The right thigh cuff of an exoskeleton is an open cloth shell. This part closes it. Distances run forward round the thigh from the middle of the outer side, on a closed line of 625 mm; heights are below the hip axis.

- The shell is open from 297 to 325 mm, on the inner thigh. There it spans heights of 164 to 228 mm; toward the outer side it rises by some 20 mm.
- A closure tape, 30 mm high, lies on the shell from 62 to 289 mm, centred at 186 mm. The part carries its counterpart and must cover both.
- Behind, it can be sewn to the shell between 535 and 575 mm.
- Load: the thigh pushes with up to 600 N, so each side of the loop pulls 300 N.
- The wearer opens it with one hand, many times a day.
- 40 a year.

The strap starts at 52 mm, just past the tape, runs over the front, crosses the opening and ends on the shell behind at 568 mm. Only that end is sewn, with two rows of stitches at 545 and 562 mm, so the whole front half opens.

Straight webbing would leave the shell's edge, because the shell dips toward the inner thigh. The strap is therefore cut flat in a gentle bow that drops about 20 mm at the opening. There its 50 mm width lies 6 to 8 mm inside the shell's edges.

Fabric 2 mm thick carries 300 N at 3 MPa. The tape is the weaker link: 300 N over 66 cm² is 4.5 N/cm² in shear, to be proved by test.

The part in build123d (millimetres):

```python
"""Cuff strap right."""

from dataclasses import dataclass
from functools import cache
from math import cos, pi, radians, sin, tan
from build123d import *

RIGHT = 1


def turn(point, angle):
    a = radians(angle)
    return point[0] * cos(a) - point[1] * sin(a), point[0] * sin(a) + point[1] * cos(a)


def rounded(corners):
    """A face inside (x, y, radius) corners."""
    bends = []
    for before, (x, y, r), after in zip((corners[-1], *corners), corners, (*corners[1:], corners[0])):
        corner = Vector(x, y)
        a, b = ((Vector(*p[:2]) - corner).normalized() for p in (before, after))
        half = radians(a.get_angle(b)) / 2
        round_it = r and half < radians(89.8)
        bends.append([corner + a * (r / tan(half)), corner + (a + b).normalized() * (r / sin(half) - r), corner + b * (r / tan(half))] if round_it else [corner])
    edges = [Edge.make_three_point_arc(*bend) for bend in bends if len(bend) == 3]
    edges += [Edge.make_line(a[-1], b[0]) for a, b in zip(bends, bends[1:] + bends[:1]) if (a[-1] - b[0]).length > 1e-6]
    face = Face(Wire(edges))
    return face if face.normal_at().Z > 0 else -face


BINDING_WALL = 2.5


def cord(points, d, deep=0, normals=()):
    """A cord through the points, lofted a dozen rings at a time: round, or a hollow binding that deep along the normals."""
    planes, side = [], Vector(0.1, 0.2, 1)
    for k, point in enumerate(points):
        way = (points[min(k + 1, len(points) - 1)] - points[max(k - 1, 0)]).normalized()
        side = normals[k] if deep else side
        side = (side - way * side.dot(way)).normalized()
        planes.append(Plane(point, x_dir=side, z_dir=way))
    walls = [[Wire(Edge.make_ellipse(deep / 2 - inset, d / 2 - inset, plane)) for plane in planes] for inset in (0, BINDING_WALL)] if deep else [[Wire.make_circle(d / 2, plane) for plane in planes]]
    stops = [0, *range(12, len(planes) - 6, 12), len(planes) - 1]
    skin = [max(Solid.make_loft(rings[a:b + 1]).faces(), key=lambda face: face.area) for rings in walls for a, b in zip(stops, stops[1:])]
    with BuildPart() as rope:
        add(Solid(Shell([*skin, *(Face(walls[0][k], [rings[k] for rings in walls[1:]]) for k in (0, -1))])).fix())
    return rope.part


STITCH_D, STITCH_DEPTH = 1, 0.2


@dataclass(frozen=True)
class Course:
    """A line seen from above, both ways from a start. Runs are (length,) or (radius, degrees toward the inside); the outside lies left of the heading."""
    start: tuple
    heading: float
    ahead: tuple
    behind: tuple = ()

    @staticmethod
    def length(run, out=0):
        return run[0] if len(run) == 1 else abs(run[1]) * pi / 180 * (run[0] + out * (1 if run[1] > 0 else -1))

    def walk(self, s, out=0, measured=0):
        """Point and heading at s, `out` outside the line, and the length up to there at that offset; s counts at the offset `measured`."""
        way, point, heading, left, gone = 1 if s >= 0 else -1, Vector(*self.start), self.heading, abs(s), 0
        for run in (*(self.ahead if s >= 0 else self.behind), (1e6,)):
            share = min(left / self.length(run, measured), 1)
            if len(run) == 1:
                point += Vector(*turn((way * run[0] * share, 0), heading))
            else:
                to_centre = Vector(*turn((0, -run[0] * (1 if run[1] > 0 else -1)), heading))
                point += to_centre - to_centre.rotate(Axis.Z, -way * run[1] * share)
                heading -= way * run[1] * share
            gone, left = gone + share * self.length(run, out), left - share * self.length(run, measured)
            if share < 1:
                return point + Vector(*turn((0, out), heading)), heading, way * gone

    def joints(self, out):
        """Where each run begins and ends, measured at that offset, and the run."""
        spans = []
        for way, runs in ((1, self.ahead), (-1, self.behind)):
            s = 0
            for run in runs:
                spans.append((*sorted((way * s, way * (s + self.length(run, out)))), run))
                s += self.length(run, out)
        return sorted(spans)

    def point(self, s, z, out=0):
        return tuple(self.walk(s, out)[0] + Vector(0, 0, z))


@dataclass(frozen=True)
class Panel:
    """One layer. Its outline, holes and quilting seams are (s along the course, height, corner radius); `out` is the offset of its middle.
    It is stitched `hem` inside its outline, and across at `tacks`, each (s, from height, to height)."""
    course: Course
    out: float
    thickness: float
    corners: tuple
    holes: tuple = ()
    seams: tuple = ()
    hem: float = 0
    tacks: tuple = ()

    def flat(self, corners):
        return rounded([(self.course.walk(s, self.out)[2], z, r) for s, z, r in corners])

    def laid(self, x, z, lift=0):
        return self.course.walk(x, self.out + lift, self.out)[0] + Vector(0, 0, z)

    def knife(self, corners):
        """The face that the cut along these corners leaves."""
        faces, reach = [], self.thickness / 2 + 0.5
        for edge in self.flat(corners).outer_wire().edges():
            count = max(int(edge.length / 5), 6)
            points = [edge.position_at(k / count) for k in range(count + 1)]
            rails = [Edge.make_spline([self.laid(p.X, p.Y, lift) for p in points], parameters=list(range(count + 1))) for lift in (-reach, reach)]
            faces.append(Face.make_surface_from_curves(*rails))
        return Shell(faces)

    def punch(self, corners):
        hole = self.flat(corners)
        x = hole.center().X
        at, way, _ = self.course.walk(x, self.out, self.out)
        plane = Plane(at, x_dir=(*turn((1, 0), way), 0), z_dir=(*turn((0, -1), way), 0))
        return Solid.extrude(plane.location * Pos(-x, 0, -6) * hole, plane.z_dir * 18)

    def band(self, low, high, bottom, top):
        stations = sorted({low, high, *(s for span in self.course.joints(self.out) for s in span[:2] if low + 1e-3 < s < high - 1e-3 and s)})
        sides = []
        for lift in (self.thickness / 2, -self.thickness / 2):
            for a, b in zip(stations, stations[1:]):
                p, q, r = (self.laid(s, bottom, lift) for s in (a, (a + b) / 2, b))
                sides.append(Edge.make_line(p, r) if (p + r - q * 2).length < 1e-6 else Edge.make_three_point_arc(p, q, r))
        ends = [Edge.make_line(*[self.laid(s, bottom, way * self.thickness / 2) for way in (1, -1)]) for s in (low, high)]
        return Solid.extrude(Face(Wire(sides + ends)), (0, 0, top - bottom))

    def along_rim(self, proud, gap, step):
        """Points of the flat round the outline, `proud` beyond it; the last is `gap` short of the first."""
        rim = self.flat(self.corners).outer_wire().offset_2d(proud)
        count = int(rim.length / step)
        return [rim.position_at((1 - gap / rim.length) * k / count) for k in range(count + 1)]

    def stitching(self):
        rows = [[Vector(self.course.walk(s, self.out)[2], z) for z in ends] for s, *ends in self.tacks]
        return rows + [self.along_rim(-self.hem, 2, self.hem)] if self.hem else rows

    @cache
    def part(self):
        box = self.flat(self.corners).bounding_box()
        with BuildPart() as layer:
            if len(self.corners) == 4 and not any(r for *_, r in self.corners) and len({z for _, z, _ in self.corners}) == 2:
                add(self.band(box.min.X, box.max.X, box.min.Y, box.max.Y))
            else:
                pieces = self.band(box.min.X - 2, box.max.X + 2, box.min.Y - 2, box.max.Y + 2).split(self.knife(self.corners), Keep.ALL)
                sheet = min(pieces, key=lambda piece: piece.bounding_box().size.Z)
                for corners in self.seams:
                    sheet = max(sheet.split(self.knife(corners), Keep.ALL), key=lambda piece: piece.volume)
                add(sheet)
            for corners in self.holes:
                add(self.punch(corners), mode=Mode.SUBTRACT)
            for row in self.stitching():  # the thread draws a furrow
                add(cord([self.laid(p.X, p.Y, self.thickness / 2 + STITCH_D / 2 - STITCH_DEPTH) for p in row], STITCH_D), mode=Mode.SUBTRACT)
        return layer.part

    @cache
    def binding(self, d, out, proud, deep=0):
        """A corded binding round the outline, `proud` beyond it."""
        points = self.along_rim(proud, 0.5, 7)
        return cord([self.laid(p.X, p.Y, out - self.out) for p in points], d, deep, [self.laid(p.X, 0, 1) - self.laid(p.X, 0) for p in points])


WEBBING_T = 2
CUFF_TAPE_T = 1
CUFF_GIRTH = Course((2 * CUFF_TAPE_T + WEBBING_T / 2, 0), -90, ((25,), (58, 90), (46,), (88, 90), (8,), (95, 90), (12,), (83, 90), (25,)))  # over the tapes, across the opening, and down to the shell behind
CUFF_STRAP = Panel(CUFF_GIRTH, 0, WEBBING_T, ((52, -202, 1), (135, -205, 300), (304, -222, 300), (482, -212, 300), (568, -203, 1), (568, -153, 1), (482, -162, 300), (304, -172, 300), (135, -155, 300), (52, -152, 1)),
                   tacks=((545, -202, -159), (562, -200, -157)))


def world(place, point):
    return (place * Pos(*point)).position


def heading(place, way):
    return tuple(world(place, way) - place.position)


side = RIGHT
part = CUFF_STRAP.part()
side = -side

result = part if side == RIGHT else mirror(part, Plane.YZ)
```
